- Job: the rim of a driven middle wheel on a toy truck. It joins a soft tyre to a steel axle and should look like a deep-dished lorry wheel.
- Datum: the tyre's outer face, on the wheel's axis; depths run inwards.
- Tyre: 39 mm across and 17 wide, stretched on. Its bore is 21.5 mm from 1.4 to 3.8 deep, then narrows to 21.2 at 9 and 20.6 at 17. A recess of 23.6 mm surrounds the bore's outer end.
- Axle: 3 mm steel, knurled, pressed in from inside. Its tip lies 8.6 mm deep.
- A gear's hub on the same axle ends 20.5 mm deep, and the rim must meet it there.
- Load: 1.5 N of weight, and 42 mN m when the wheel is blocked.
- Indoor use; 120,000 a year.

The axle has to pass 42 mN m, which is 28 N at its 1.5 mm radius, so the hub's grip decides the inside. I mould the rim in ABS, which a knurl bites into. The hole is 2.96 mm and straight over its last 8 mm, because draft there would lose the press fit. A wider drafted lead guides the axle in. The hub is 6.3 mm across at its end, which leaves about 1.6 mm of wall, and it runs back 20.5 mm to meet the gear.

The tyre seat is 22 mm across, 0.5 over the tyre's bore. It narrows inwards in two tapers, so the tyre starts easily and then tightens against a 23.4 mm flange. The mould parts just behind that flange.

The web lies about 7 mm deep for the dished look and is some 1.6 mm thick, with eight round holes.

The part in build123d (millimetres):

```python
"""Middle rim."""

import math
from build123d import *

DRAFT = 0.6  # degrees
SLOPE = math.tan(math.radians(DRAFT))
AXLE_TIGHT = 2.96
RIM_D = 22
TRACK, MIDDLE_TRACK = 47.5, 49.5  # from the truck's middle to the tyres' outer faces
PLANES = {"x": (Plane.YZ, 1), "y": (Plane.XZ, -1), "z": (Plane.XY, 1)}  # sketches lie in (y, z), (x, z) and (x, y)


def outline(corners, inset=0.0):
    """A sketch from its corners, (u, v) or (u, v, radius); inset moves all its edges inward."""
    points = [Vector(c[0], c[1]) for c in corners]
    if sum(a.cross(b).Z for a, b in zip(points, points[1:] + points[:1])) < 0:
        return outline(corners[::-1], inset)
    runs = []
    for k, p in enumerate(points):
        come, go = (p - points[k - 1]).normalized(), (points[(k + 1) % len(points)] - p).normalized()
        turn = math.atan2(come.cross(go).Z, come.dot(go))
        inward = Vector(-(come + go).Y, (come + go).X).normalized()
        p, sense = p + inward * (inset / math.cos(turn / 2)), math.copysign(1, turn)
        radius = corners[k][2] - sense * inset if len(corners[k]) > 2 and corners[k][2] else 0
        reach = radius * abs(math.tan(turn / 2))
        runs.append([p - come * reach, p + inward * (sense * radius * (1 / math.cos(turn / 2) - 1)), p + go * reach] if radius > 0.25 else [p])
    edges = []
    for run, after in zip(runs, runs[1:] + runs[:1]):
        edges += [Edge.make_three_point_arc(*run)] if len(run) > 1 else []
        edges += [Edge.make_line(run[-1], after[0])] if (run[-1] - after[0]).length > 1e-6 else []
    return Face(Wire(edges))


def disc(at, d):
    return Face(Wire.make_circle(d / 2, Plane((*at, 0))))


def prism(axis, sketch, start, end, taper=DRAFT, edge=0.0, bevel=0.0):
    """A sketch extruded along an axis; it narrows toward its end by the draft, and that end is rounded or chamfered."""
    plane, sense = PLANES[axis]
    way = plane.z_dir * (sense * math.copysign(1, end - start))
    face = plane.offset(sense * start) * sketch
    solid = Solid.extrude(face, way * abs(end - start))
    if taper:
        walls = [f for f in solid.faces() if abs(f.normal_at().dot(way)) < 0.5]
        solid = solid.draft(walls, Plane(face.center(), z_dir=way), taper)
    if edge or bevel:
        rim = solid.faces().sort_by(Axis((0, 0, 0), way))[-1].edges()
        solid = solid.fillet(edge, rim) if edge else solid.chamfer(bevel, None, rim)
    return solid


def rod(axis, at, d, start, end, taper=DRAFT, edge=0.0, bevel=0.0):
    """A boss, or the pin that cores a hole."""
    return prism(axis, disc(at, d), start, end, taper, edge, bevel)


def turned(profile):
    """A profile of (radius, z) corners revolved about z."""
    return Solid.revolve(Plane.XZ * outline(profile), 360, Axis.Z)


def ring(count, solid, start=0.0):
    """A circular pattern about z."""
    return [solid.rotate(Axis.Z, start + k * 360 / count) for k in range(count)]


def pad(*solids):
    add(list(solids))


def pocket(*solids):
    add(list(solids), mode=Mode.SUBTRACT)


def bore(axis, at, d, mouth, end, reach=0.3, lead=0.3, slope=0.0):
    """A cored hole with a lead-in chamfer at its mouth; the core pin stands out of the mouth by reach."""
    plane, sense = PLANES[axis]
    depth, r = abs(end - mouth), d / 2
    frame = Plane(plane.offset(sense * mouth).from_local_coords(at), z_dir=plane.z_dir * (sense * math.copysign(1, end - mouth)))
    return frame * turned([(0, -reach), (r + lead, -reach), (r + lead, 0), (r, lead), (r - slope * depth, depth), (0, depth)])


def seat(axis, at, d, mouth, end, grip=6.0, reach=0.3):
    """A deep hole for a pressed pin: a drafted lead, then a straight land of that length."""
    land = end - math.copysign(grip, end - mouth)
    lead = d + 0.1 + 2 * SLOPE * abs(land - mouth)
    return [bore(axis, at, d, land, end, 0.1, 0.04), rod(axis, at, lead, mouth - math.copysign(reach, end - mouth), land)]


def rim_seat(r, depth):
    """Where tyre and rim meet: a straight land behind the flange, then two tapers, over which the tyre is stretched."""
    return [(r, -1.4), (r, -3.8), (r - 0.15, -9), (r - 0.15 - 0.04 * (depth - 9), -depth)]


track = MIDDLE_TRACK

r, hub_end = RIM_D / 2, 29 - track
with BuildPart() as part:
    pad(turned([(0, -4.2), (3.9, -4.2), (4.1, -6.4), (8.6, -7.2), (9, -4.8), (9.6, -4.4), (9.8, -2.6), (10.3, -2.2), (10.6, -0.2), (11.7, -0.2, 0.5), (11.7, -1.4),
                *rim_seat(r, 15), (9.2, -15), (8.9, -8.8), (3.3, -8), (3.15, hub_end), (0, hub_end)]))
    pad(*ring(10, rod("z", (3.2, 0), 0.9, -4.4, -3.8)))
    pocket(*ring(8, rod("z", (6.5, 0), 2.8, -4, -10, 2)), *seat("z", (0, 0), AXLE_TIGHT, hub_end, -8.4, 6 + track - TRACK))

result = part.part
```
